- Left half of a pressure washer's spray gun: the user's grip, and the housing for valve and trigger.
- Datum: x from the muzzle along the barrel's axis, y toward the grip, z from the middle plane into this half. Left is as on the parked washer, seen from its front; a user who aims the gun has this half on the right. The right half closes on z = 0.
- Barrel: 16 mm spigot up to x = 70, then an 8 mm tube to the valve.
- Valve: along y at x = 297, a 24 mm hexagon from y = -12 to 24.8, a groove 20 mm across to y = 27.2, a round 24 mm collar to y = 36 and the M22 hose thread to y = 58. The hose pulls on it.
- Trigger: 12 mm thick, 4 mm pin at (325, -8), swings 6°; about 110 N on this half.
- Lock button: 8 mm, slides across at (357.5, 4.7); its collar stops at z = 12.
- Screws: five, 2.9 x 13 mm, from the right half; their tips reach z = 10.
- The gun hangs by a shoulder at x = 270 in a holster mouth 42 mm wide, open from y = -22 to 32.
- Wet, dropped often. 60,000 a year.

Pressure stays inside the metal parts, so this half only has to locate them and survive drops. PA6-GF30 in a 2.5 mm wall does that, moulded with the parting on the middle plane so that every seat opens toward it.

Three ribs hold the valve. Two fit its hexagon and stop it turning. The third, 2 mm thick, stands in the 2.4 mm groove, so a tug on the hose goes into the shell and not into the thin tube. Four more ribs carry spigot and tube.

The trigger's pin sits in a 4.05 mm blind hole. Its boss ends at z = 6.3 and leaves 0.3 mm beside the trigger. A 5 mm post is the trigger's rest. The lock's boss ends at z = 12, where the collar stops, and has an 8.2 mm hole right through.

Five 7 mm bosses with 2.5 mm holes take thread-forming screws from the other half. The body widens at x = 270 to 40 mm by about 65 mm, longer than the holster's mouth, so the gun hangs there. The outside has shallow grooves.

CAD program (CadQuery, mm):

```python
"""Left shell."""

import cadquery as cq
from math import radians, tan

DRAFT = 0.6
GUN_WALL = 2.5
SHOULDER = 270
GUN_BODY = ([(240, -25), (345, -28), (445, -21), (445, 14), (400, 34), (335, 46), (240, 36)], 20, 18, 16)
GUN_LOBES = [([(85, -13), (300, -18), (300, 29), (85, 13)], 14, 12, 10), ([(378, 6), (421, -15), (516, 82), (478, 114)], 17, 15, 13),
             ([(516, 70), (531, 90), (402, 174), (391, 156)], 19, 9, 7), ([(308, 28), (322, 22), (408, 158), (396, 165)], 11, 6, 4.5)]
GUN_SCREWS = [(45, 12.5), (275.5, -16), (424, 1), (508, 90), (408, 157)]
GUN_SEAMS = [(404, 0, 0, 56), (441, 33, 46, 44), (490, 82, 46, 48)]  # grooves across the head and the grip: (x, y, turn, length)
VALVE_AT = 297
TRIGGER_PIVOT = (325, -8)
LOCK_AT = (357.5, 4.7)
VALVE_TOP = -12
LOCK_BOSS = 12
LOCK_BORE = 8.2
VALVE_RIBS = (8, 17, 26)
SPIGOT_END = 70
VALVE_GROOVE = (20, VALVE_RIBS[-1] - 1.2, 2.4)


def bar(outline):
    """A solid round piece from its outside line."""
    points = [(0, outline[0][1]), *[(d / 2, z) for d, z in outline], (0, outline[-1][1])]
    return cq.Workplane("XZ").polyline(points).close().revolve(360, (0, 0, 0), (0, 1, 0))


def post(d, z0, z1, taper=0.0):
    """A cylinder of diameter d at z0, which narrows toward z1 by its taper."""
    return bar([(d, z0), (d - 2 * (z1 - z0) * tan(radians(taper)), z1)])


def pad(outline, z0, z1, corner=0, taper=DRAFT, inset=0, edge=0):
    """Extrudes a polygon with round corners from z0 to z1, with draft and a round far edge."""
    height = z1 - z0
    wire = cq.Wire.makePolygon(outline, close=True)
    if inset:
        wire = wire.offset2D(-inset, "intersection")[0]
    if taper < 0 and not corner:
        # sharp corners stay sharp when the draft runs from the wide end
        wide = wire.offset2D(height * tan(radians(-taper)), "intersection")[0]
        body = cq.Workplane("XY").add(wide).toPending().extrude(height, taper=-taper)
        return body.mirror("XY").translate((0, 0, z1))
    if corner:
        wire = wire.fillet2D(corner, wire.Vertices())
    body = cq.Workplane("XY").add(wire).toPending().extrude(height, taper=taper)
    if edge:
        body = body.faces(">Z").edges().fillet(edge)
    return body.translate((0, 0, z0))


def oblong(width, height, x=0, y=0):
    return [(x - width / 2, y - height / 2), (x + width / 2, y - height / 2), (x + width / 2, y + height / 2), (x - width / 2, y + height / 2)]


def along_x(part):
    """Lays a part that stands on z along x."""
    return part.rotate((0, 0, 0), (0, 1, 0), 90)


def at_valve(part):
    """Lays a part that stands on z along the valve, which runs in y."""
    return part.rotate((0, 0, 0), (0, 0, 1), 90).rotate((0, 0, 0), (1, 0, 0), -90).translate((VALVE_AT, 0, 0))


def beyond(x):
    """The space past a slightly leaning plane at x."""
    plane = cq.Plane(origin=(x, 0, 0), xDir=(0, 1, 0), normal=(1, 0, -0.02))
    return cq.Workplane(plane).box(1200, 1200, 1200, centered=(True, True, False))


def gun_form(inset):
    """Half of the gun, from its middle plane."""
    def lobe(outline, half, corner, edge):
        return pad(outline, -inset, half - inset, corner=corner - inset, taper=1.5, inset=inset, edge=edge - inset)

    form = lobe(*GUN_BODY).intersect(beyond(SHOULDER + inset))
    for each in GUN_LOBES:
        form = form.union(lobe(*each))
    barrel = bar([(d - 2 * inset, x) for d, x in ((36, 12), (38, 24), (38, 99), (40, 100.5), (38, 102), (22, 112 - inset))])
    upper = cq.Workplane("XY", origin=(300, 0, -inset)).box(1200, 1200, 100, centered=(True, True, False))
    return form.union(along_x(barrel)).intersect(beyond(16 + inset)).intersect(upper)


TRIGGER_GAP, TRIGGER_REST = oblong(50, 22, 371, 41), (329.7, 16.5)  # the trigger rests on a post, and the grip ends its stroke


def gun_reliefs():
    reliefs = pad([(314, -7), (380, -5), (392, 2), (374, 17), (314, 17)], 5, 30, corner=3, taper=-3)
    for k in range(8):
        reliefs = reliefs.union(pad(oblong(5, 11, 320 + 10.5 * k, -19 + 0.5 * k), 5, 30, corner=1.5, taper=-3))
    for x0, x1 in (*[(116 + 9 * k, 122 + 9 * k) for k in range(4)], (152, 180), (190, 258)):
        slot = [(x0, 2), (x1, 4), (x1, 5 + x1 / 22), (x0, 3 + x0 / 22)]
        reliefs = reliefs.union(pad(slot, 5, 30, corner=1.5, taper=-3))
    for x, y, turned, length in GUN_SEAMS:
        seam = pad(oblong(1.5, length), 5, 30, taper=-3)
        reliefs = reliefs.union(seam.rotate((0, 0, 0), (0, 0, 1), turned).translate((x, y, 0)))
    for k in range(3):
        reliefs = reliefs.union(post(12, 8, 30, -3).translate((424 + 17 * k, 46 + 18 * k, 0)))
    return reliefs.cut(gun_form(1))


def gun_openings():
    spigot = bar([(16.2, 10), (16.2, SPIGOT_END + 0.2), (8.2, SPIGOT_END + 0.2), (8.2, VALVE_AT)])
    neck, z, width = VALVE_GROOVE
    valve = pad([(14, 0), (7, 12.1), (0, 12.2), (-7, 12.1), (-14, 0), (-7, -12.1), (0, -12.2), (7, -12.1)], VALVE_TOP - 0.2, z, taper=0)
    valve_end = bar([(neck + 0.2, z), (neck + 0.2, z + width), (24.2, z + width), (24.2, 36.1), (22.4, 36.1), (22.4, 60)])
    return (
        along_x(spigot)
        .union(at_valve(valve))
        .union(at_valve(valve_end))
        .union(pad(TRIGGER_GAP, 0, 6.5, taper=2))
    )


def gun_shell(boss, lock_boss):
    shell = gun_form(0).cut(gun_form(GUN_WALL)).cut(gun_reliefs())

    inside = post(9, 6.3, 25, -DRAFT).translate((*TRIGGER_PIVOT, 0))
    for x in (28, SPIGOT_END - 6, 140, 230):
        inside = inside.union(pad(oblong(2, 70, x), 0, 25, taper=-DRAFT))
    for y in VALVE_RIBS:
        inside = inside.union(pad(oblong(36, 2, VALVE_AT, y), 0, 25, taper=-DRAFT))
    for x, y in GUN_SCREWS:
        inside = inside.union(post(boss, 0, 25, -DRAFT).translate((x, y, 0)))
    inside = inside.union(post(5, 0, 25, -0.5).translate((*TRIGGER_REST, 0)))
    inside = inside.union(post(13, lock_boss, 25, -DRAFT).translate((*LOCK_AT, 0)))
    inside = inside.intersect(gun_form(GUN_WALL / 2))

    return (
        shell.union(inside)
        .cut(gun_openings())
        .cut(post(4.05, 6, 15.5).translate((*TRIGGER_PIVOT, 0)))
        .cut(post(LOCK_BORE, lock_boss, 25).translate((*LOCK_AT, 0)))
    )


pilots = cq.Workplane("XY")
for x, y in GUN_SCREWS:
    pilots = pilots.union(post(2.5, 0, 20, DRAFT).translate((x, y, 0)))

result = gun_shell(7, LOCK_BOSS).cut(pilots.intersect(gun_form(GUN_WALL - 0.3)))
```
